A sensor head is set by hand on three stacked slides. This is the fixed half of the lowest one.

Origin: middle of the travel, on the plate's face; x away from the knob, z up on the bench and down in service.

- Plate: 3.4 mm holes at (-16.8, ±15.6) and (14.8, ±17), for screws from below.
- Outer roller ways: two, 24 x 5 x 5 mm, y = ±11.25 to ±16.25, z = 3.8 to 8.8, M2 threads at x = ±7, y = ±14.1. One must be pressed toward the rollers to remove play.
- Carriage: underside at z = 9.6. Its tongue, 19.5 mm wide, reaches down to z = 3.5 and from x = -12 to 19.8. It moves from -3 to +3.5 mm.
- Stop pin: 2.5 mm, at x = -12, top at z = 10.3. A spring pulls on it with up to 6 N.
- Knob's block: bears on the plane x = -20.2, with 2.9 mm holes at y = ±5.6, z = 6.7.

The slides and head weigh about 0.45 kg. Clean room; 300 a year.

The base is a channel, 40.4 x 40 x 9.3 mm, milled from 6061 and anodised. Both ways sit in one piece, so no joint can shift them against each other.

The channel is 22.5 mm wide and 6.3 mm deep, 0.5 mm clear under the tongue. It is open at the far end, where the tongue runs out past the base. At the knob's end a 5 mm wall closes it and holds two M2.5 threads for the knob's block.

The way seats are 27.2 mm long for 24 mm ways. The extra 1.6 mm at each end is the cutter's corner radius, which would otherwise hold the ways off their seats.

Beyond the ways stand walls of 3.75 mm. Two M3 set screws through one of them press that way onto its rollers. The M2 way screws pass 2.4 mm holes, so the way can move, and their heads are sunk 2.2 mm to clear the plate.

The stop pin is pressed into the floor. Four M3 threads take the screws from the plate.

The model, in OpenSCAD:

```openscad
// X base. Here z = 0 is the channel's rim, 9.3 mm above the plate's face; x and y are as in the brief.

$fn = 96;
eps = 0.01;

CLEARANCE = 2.4;    // M2
COUNTERBORE = 4.3;  // M2
PRESS = 0.02;
STAGE_W = 40;
BASE_T = 9.3;
CHANNEL_DEPTH = 6.3;
END_WALL = 5;
TRACK_Y = 10.5;
TRACK_Z = -3;
TRACK_GAP = 1.5;
WAY_L = 24;
WAY_W = 5;
WAY_HOLES = [-7, 7];
WAY_HOLE_Y = 3.6;
CHANNEL_HALF = TRACK_Y + TRACK_GAP / 2;
WAY_Z = [TRACK_Z - WAY_W / 2, TRACK_Z + WAY_W / 2];
OUTER_WAY_SCREWS = [for (side = [1, -1], x = WAY_HOLES) [x, side * (TRACK_Y + WAY_HOLE_Y)]];
PIN_D = 2.5;
PIN_X = 12;
X_BASE = [-20.2, 20.2];
X_GIB_SCREWS = [0, 10];
X_GIB_Z = -3.7;
STAGE_SCREWS = [for (p = [[-16.8, 15.6], [14.8, 17]], side = [-1, 1]) [p[0], side * p[1]]];
BLOCK_SCREW_Y = 5.6;
BLOCK_REACH = 7.8;
X_SCREW_Z = 5.2;

// Rotations that point a drill along an axis
ALONG_X = [0, 90, 0];
ALONG_Y = [-90, 0, 0];
UP = [0, 0, 0];
DOWN = [180, 0, 0];

function both(width, middle = 0) = [middle - width / 2, middle + width / 2];

module block(x, y, z) {
    translate([x[0], y[0], z[0]])
        cube([x[1] - x[0], y[1] - y[0], z[1] - z[0]]);
}

// A cutter with rounded corners, open at the top.
module pocket(x, y, z, radius) {
    translate([x[0], y[0], z[0]])
        linear_extrude(z[1] - z[0] + eps)
            offset(r = radius)
                translate([radius, radius])
                    square([x[1] - x[0] - 2 * radius, y[1] - y[0] - 2 * radius]);
}

// A round cutter that starts just outside the face at its point.
module drill(at, way, d, depth) {
    translate(at)
        rotate(way)
            translate([0, 0, -eps])
                cylinder(d = d, h = depth + eps);
}

// Seats for both outer ways, with the holes for their screws.
module cut_way_seats() {
    pocket(both(WAY_L + 3.2), both(2 * (CHANNEL_HALF + WAY_W)), [WAY_Z[0], 0], 1.6);
    for (at = OUTER_WAY_SCREWS)
        drill([at[0], at[1], 0], DOWN, CLEARANCE, BASE_T + eps);
}

// The channel, closed at the end that takes the knob's block.
module channel_base(span, width, screw_z) {
    difference() {
        block(span, both(width), [-BASE_T, 0]);
        pocket([span[0] + END_WALL, span[1] + END_WALL], both(2 * CHANNEL_HALF), [-CHANNEL_DEPTH, 0], 1.6);
        cut_way_seats();
        for (at = OUTER_WAY_SCREWS)
            drill([at[0], at[1], -BASE_T], UP, COUNTERBORE, 2.2);
        drill([-PIN_X, 0, 0], DOWN, PIN_D - PRESS, BASE_T + eps);
        for (side = [-1, 1])
            drill([span[0], side * BLOCK_SCREW_Y, screw_z - BLOCK_REACH], ALONG_X, 2.5, END_WALL + eps);
    }
}

difference() {
    channel_base(X_BASE, STAGE_W, X_SCREW_Z);
    for (x = X_GIB_SCREWS)
        drill([x, -STAGE_W / 2, X_GIB_Z], ALONG_Y, 3, WAY_W);
    for (at = STAGE_SCREWS)
        drill([at[0], at[1], 0], DOWN, 3, BASE_T + eps);
}
```
